Six of these hold parts of a home robot 100 mm apart, face to face: four between the base deck and the neck plate, at 54 mm to each side and 26 mm fore and aft of the middle, and two between the head's inner bracket and its rear shell, 27 mm to each side. Every mating part has a 3.4 mm clearance hole, and is from 2 to 7 mm thick there. The four lower ones carry 0.67 kg of neck and head, plus a push of 12 N by hand, fore or aft, acting 265 mm above their feet. That makes 18,000 a year, for use indoors.

The loads are small. The push gives 12 x 265 = 3,180 N mm, which is about 31 N along each post over the 52 mm spacing, and bending adds under 7 MPa. What matters is equal length and a good thread.

I turn them from 8 mm 6061-T6 bar, which needs no work on its outside. Both ends are faced to 100 mm and tapped M3, 8 mm deep, with the drill going 2 mm further for the tap. Eight millimetres leaves 2.5 mm of metal round the thread and a broad face for plastic parts to sit on.

The ends are alike, so a post can't go in upside down. A 0.5 mm chamfer takes off the burr.

CAD program (FreeCAD, mm):

```python
"""Post."""

import FreeCAD as App
import Part
from FreeCAD import Vector

POST_D = 8
POST_L = 100
POST_THREAD = 8
POST_CHAMFER = 0.5

post = Part.makeCylinder(POST_D / 2, POST_L)
post = post.makeChamfer(POST_CHAMFER, [e for e in post.Edges if isinstance(e.Curve, Part.Circle)])

for z, direction in ((POST_L, Vector(0, 0, -1)), (0, Vector(0, 0, 1))):
    post = post.cut(Part.makeCylinder(1.5, POST_THREAD, Vector(0, 0, z), direction))
    post = post.cut(Part.makeCylinder(1.25, POST_THREAD + 2, Vector(0, 0, z), direction))

result = post
Part.show(result)
```
